A pocket quadcopter's 5.5 g pouch cell, 18 × 19 mm underneath with edges rounded by 1.5 mm, has to be held to the flat plastic floor of its tub, 0.5 mm below it. Seen from the cell's centre, air slots in the floor end 6.1 mm in front and begin again 7.1 mm behind, and must stay open. The joint should hold in a fall that stops the craft at about 200 g, without pressing hard on the pouch, and 200,000 are needed a year.

At 200 g the cell pulls with 0.0055 × 9.81 × 200 = 11 N. Double-sided foam tape spreads that over the pouch, with no clip or edge to dent it, and fills the 0.5 mm gap.

The pad is 10 × 11 mm, about 110 mm², so the pull is 0.10 N/mm²; the tape's hold is to be tested. It is laid midway between the front and rear slots, 0.5 mm behind the cell's centre, and ends 1.1 mm short of both. It also stays on the flat part of the cell, 15 × 16 mm between the rounded edges.

A steel-rule die holds the length to about ±0.4 mm, 0.2 mm at each end, and laying the pad can add 0.5 mm, so at worst 0.4 mm of the 1.1 mm is left. A pad 12 mm long, centred under the cell, would end only 0.1 mm short of the front slots and could reach 0.6 mm over them.

It is cut with a steel-rule die. The corners have a 1 mm radius.

CAD program (build123d, mm):

```python
"""Foam pad."""

from build123d import *

pad_size, pad_round = (10, 11, 0.5), 1  # laid midway between the air slots, 0.5 behind the cell's centre

with BuildPart() as pad:
    with BuildSketch():
        RectangleRounded(*pad_size[:2], pad_round)
    extrude(amount=pad_size[2])

result = pad.part
```
